Where a parasol's canopy meets its top hub there is a gap that rain can enter when the parasol leans. Close it, but let the canopy fold. Zero is the shaft's axis at the height of the rib pivots, which lie at 25 mm radius.

The hub has a 30 mm neck up to 15 and a 54 mm disc whose top is at 7, with a 3 mm bevel at the edge. Open, the canopy's paper starts at 30 mm radius, at a height of 1.9, and falls to 1.0 at 36 mm. Shut, it hangs almost straight down from the pivots, with its upper edge at -5.

A cap covers the middle. Its hollow has its roof at 15 and is 56 mm wide there, 59 mm at its mouth at height 3. The cap's rim is 65 mm across. One per parasol, 5,000 a year.

The seal has to be fixed at both sides and loose between, so it is a ring of tung-oiled paper, 0.4 mm thick, formed over a pad and pasted on.

On the hub it runs up the neck and over the disc out to 20 mm radius. On the canopy it is pasted from 30 to 36 mm. Between the two it rises in a fold to about 13 mm, which stays 2 mm under the cap's roof.

Between the pasted faces there are about 21 mm of paper. When the canopy hangs down, the way to its edge over the disc's bevel is about 18 mm, so some 3 mm stay spare and the paper is not pulled off its paste. The 72 mm brim reaches 3.5 mm beyond the cap, so water off the cap lands on paper and not in the joint.

CAD program (CadQuery, mm):

```python
"""Crown paper. Seals the canopy to the hub. Its fold stands under the cap and pays out as the ribs close, with 3 mm to spare."""

from math import cos, radians, sin, sqrt, tan
import cadquery as cq

RIBS = 32
SLOPE = 13  # of a rib's chord, open
PIVOT_Z, PIVOT_R = 750, 25  # the ribs' pivot ring above the butt, and both rings' radius
EDGE = 1
RIB_L = 590
RIB_BOW = 10  # a rib is a straight strip, sprung to this bow by the paper in the last 14 mm of the stroke: about 20 N at the runner
PIVOT_SINK = 2
PAPER_TO = 582
PAPER_T = 0.25
PASTE, PAPER_FROM = 0.07, 5  # it starts under the cap
LAP_LIFT = 0.4  # each gore covers the whole of both its ribs, and every second one is pasted on its neighbours
CROWN_PAPER_D, CROWN_PAPER_T = 72, 0.4  # its brim is the crinkled ring round the cap's foot
PASTED_D, FOLD_D, FOLD_Z, KNEE_D = 40, 52, 14, 56  # pasted on the hub within the first, and loose from there to the gores
NECK_D = 30
HUB_TOP = 7
CROWN_H = 15
PITCH = 360 / RIBS
HALF = radians(PITCH / 2)
BOW_R = RIB_L**2 / (8 * RIB_BOW) + RIB_BOW / 2


def back(x, depth=0):
    """A point of a rib, so deep under its back."""
    return x, PIVOT_SINK + RIB_BOW - BOW_R + sqrt(BOW_R**2 - (x - RIB_L / 2) ** 2) - depth


def on_rib(x, z):
    """Radius and height in the open parasol of a point of a rib."""
    a = radians(SLOPE)
    return PIVOT_R + x * cos(a) + z * sin(a), PIVOT_Z - x * sin(a) + z * cos(a)


def on_gore(x, side=0, inset=0):
    """A point of a gore's underside, level with x on its ribs: midway, or so far inside the centre of the rib on side +1 or -1."""
    r, z = on_rib(*back(x, -PASTE))
    return cq.Vector(r * cos(HALF), side * (r * sin(HALF) - inset), z - PIVOT_Z)


def gore_arc():
    """The paper's underside midway between two ribs, from crown to hem."""
    return cq.Edge.makeThreePointArc(*[on_gore(x) for x in (PAPER_FROM, RIB_L / 2, PAPER_TO)])


def crown_line():
    """The crown paper's middle (radius, height): pasted on the hub, up and down a loose fold, and pasted on the gores."""
    arc = gore_arc()
    start, way, off = arc.startPoint(), arc.tangentAt(0), PASTE + CROWN_PAPER_T / 2
    on_gores = [(d / 2, start.z + LAP_LIFT + PAPER_T + off + (d / 2 * cos(HALF) - start.x) * way.z / way.x) for d in (KNEE_D, CROWN_PAPER_D)]
    on_hub = [(NECK_D / 2 + off, CROWN_H - PASTE), (NECK_D / 2 + off, HUB_TOP + off), (PASTED_D / 2, HUB_TOP + off)]
    return [*on_hub, (FOLD_D / 2, FOLD_Z), *on_gores]


def left(way):
    """Half the paper's thickness, to the left of a direction."""
    return cq.Vector(-way.y, way.x) * (CROWN_PAPER_T / 2)


def draw_side(profile, line):
    """Draws the paper's left side along its middle line, with rounded bends, and then across its end."""
    for a, b, c in zip(line, line[1:], line[2:]):
        u, v = (b - a).normalized(), (c - b).normalized()
        setback = EDGE * tan(u.getAngle(v) / 2)
        p, q = b - u * setback + left(u), b + v * setback + left(v)
        profile = profile.lineTo(p.x, p.y).tangentArcPoint((q.x, q.y), relative=False)
    u = (line[-1] - line[-2]).normalized()
    p, q = line[-1] + left(u), line[-1] - left(u)
    return profile.lineTo(p.x, p.y).lineTo(q.x, q.y)


line = [cq.Vector(r, z) for r, z in crown_line()]
start = line[0] + left((line[1] - line[0]).normalized())

profile = cq.Workplane("XZ").moveTo(start.x, start.y)
profile = draw_side(profile, line)
profile = draw_side(profile, line[::-1])

result = profile.close().revolve(360, (0, 0, 0), (0, 1, 0))
```
